Both ailerons of an outer wing panel turn on one common axis and must come off for repair without opening the glued wing, in rain and at 80 panels a year. Along the axis from the panel's root face there are 2.1 mm eyes at about 408 mm and then every 276.5 mm, five in all, and a closed rib at 1,536 mm; each aileron has 2.2 mm holes, carries up to 30 N and leaves 2 mm between its ends and the nearest eyes. In the 6 mm rib at the root, a slot 15 x 2.6 mm runs forward from the axis, and the next wing section closes it when the panel is fitted. From that rib to about 381 mm, a nylon tube of 2.5 mm bore on the axis guides a wire to the first eye.

One long pin through all five eyes hinges both ailerons and draws out from the root once the panel is off the aircraft. I make it from straight 2 mm stainless 304 wire, which slides in the eyes and does not rust in rain.

The load is light. If each end of an aileron passes 15 N across the 2 mm gap, the wire bends under 30 N mm. On a section modulus of 0.785 mm³ that is 38 MPa.

The wire is about 1,535 mm long and stops just short of the closed rib, which keeps it from moving outward. At the root I bend over a 10 mm leg at a 3 mm radius. The leg lies in the slot, where it keeps the wire from turning, and the next wing section traps it. With the panel off, the same leg is the handle for pulling the wire.

The part in CadQuery (millimetres):

```python
"""Aileron wire. The origin is where its axis meets that of its leg, 1 mm outboard of the panel's root face; the wire runs outboard toward -z, and the leg forward along +x."""

import cadquery as cq

WIRE_D, WIRE_R, WIRE_LEG = 2, 3, 10  # hinge wire, its bends, and the leg that it is drawn out by
WIRE_LENGTH = 1535.3  # to just short of the rib that stops it

path = (
    cq.Workplane("XZ")
    .moveTo(0, -WIRE_LENGTH)
    .lineTo(0, -WIRE_R)
    .tangentArcPoint((WIRE_R, 0), relative=False)
    .lineTo(WIRE_LEG, 0)
)

result = cq.Workplane("XY", origin=(0, 0, -WIRE_LENGTH)).circle(WIRE_D / 2).sweep(path)
```
